Two parallel steel tubes, 20 mm wide and 35 mm high with 3 mm corner radii, form the lifting arm of a concrete levelling robot; their centres lie 200 mm apart, and something must tie them together between 60 and 200 mm behind the arm's front pivot. When concrete heaps at one end of the tools, one tube is pulled and the other pushed with about 1.2 kN, and they must stay parallel. The same piece holds two cable saddles on top, each with two M4 screws 149 and 171 mm behind the pivot and 80 mm from the centre line, where no spanner reaches underneath; slurry splashes it, and 200 are needed a year.

A flat plate welded across both tubes resists racking through its full depth, where a single thin bar would bend. This one is 121 mm long and 3 mm thick, in S235 so that it welds to the steel tubes.

Its edges fold down 17 mm over the tubes' outer sides. The folds are 220 mm apart inside, so they set the tubes' spacing before welding and give a second line of weld on each. The inside bend radius is 3 mm, equal to the tubes' corners, so the plate sits down flat.

For the saddles there are four 5.4 mm holes for self-clinching M4 nuts, which need no spanner below. At 80 mm from the centre line the nuts clear the tubes' inner faces by 6 mm. The plate has no other holes, because nothing else on the robot is screwed to it or passes through it.

The outline is laser-cut and the two edges are folded on a brake.

The model, in build123d:

```python
"""Arm plate."""

import functools
import math
from build123d import *

SIDES = (-1, 1)  # right, left
TUBE_R = 3
CLINCH = {4: (5.4, 7.9, 2), 6: (8.7, 11, 4), 8: (10.5, 12.7, 5.5)}  # self-clinching nuts by thread: hole, body, height
CHASSIS_T = 3
RAIL_W = 20
RAIL_Y = 100
ARM_PLATE_X = (-190, -69)
CLAMP_X, CLAMP_Y, ARM_PLATE_LIP = -160, 80, 17
piece = functools.cache


def level(z=0):
    """Seen from above: x, y; faces up."""
    return Plane.XY.offset(z)


def across(x=0):
    """Seen from the front: y, z; faces +x."""
    return Plane.YZ.offset(x)


def blend(before, corner, after, radius):
    """Start, middle and end of the arc that rounds a corner."""
    a, b = (before - corner).normalized(), (after - corner).normalized()
    half = math.radians(a.get_angle(b)) / 2
    run = radius / math.tan(half)
    return corner + a * run, corner + (a + b).normalized() * (radius / math.sin(half) - radius), corner + b * run


def outline(plane, corners):
    """A closed outline through corners (u, v) or (u, v, radius)."""
    points = [Vector(c[0], c[1]) for c in corners]
    turns = [blend(points[k - 1], p, points[(k + 1) % len(points)], c[2]) if c[2:] and c[2] else (p,) for k, (p, c) in enumerate(zip(points, corners))]
    with BuildSketch(plane) as sketch:
        with BuildLine():
            for last, turn in zip(turns[-1:] + turns, turns):
                if (turn[0] - last[-1]).length > 1e-6:
                    Line(last[-1], turn[0])
                if len(turn) == 3:
                    ThreePointArc(*turn)
        make_face()
    return sketch.sketch


def folded(plane, path, t, radius):
    """The section of a bent sheet: one face follows the path, the metal lies to its left. A corner may bring its own radius."""
    points = [Vector(p[:2]) for p in path]
    normals = [Vector(0, 0, 1).cross(b - a).normalized() for a, b in zip(points, points[1:])]
    near, far = [], []
    for corner, p, m, n in zip(path, points, normals[:1] + normals, normals + normals[-1:]):
        q, turn, r = p + (m + n) * (t / (1 + m.dot(n))), m.cross(n).Z, corner[2] if corner[2:] else radius
        near.append((p.X, p.Y, turn and r + t * (turn > 0)))
        far.append((q.X, q.Y, turn and r + t * (turn < 0)))
    return outline(plane, near + far[::-1])


def circles(plane, d, centres=((0, 0),)):
    with BuildSketch(plane) as sketch:
        with Locations(*centres):
            Circle(d / 2)
    return sketch.sketch


def cut(sketch, depth, both=False):
    extrude(sketch, depth, both=both, mode=Mode.SUBTRACT)


CLAMP_SCREWS = [(CLAMP_X + u, s * CLAMP_Y) for s in SIDES for u in (-11, 11)]


@piece
def make_arm_plate():
    """Its edges fold down over the rails."""
    t, half, (rear, front) = CHASSIS_T, RAIL_Y + RAIL_W / 2, ARM_PLATE_X
    with BuildPart() as part:
        extrude(folded(across(rear), [(-half, -ARM_PLATE_LIP), (-half, 0), (half, 0), (half, -ARM_PLATE_LIP)], t, TUBE_R), front - rear)
        cut(circles(level(), CLINCH[4][0], CLAMP_SCREWS), t)
    return part.part


result = make_arm_plate()
```
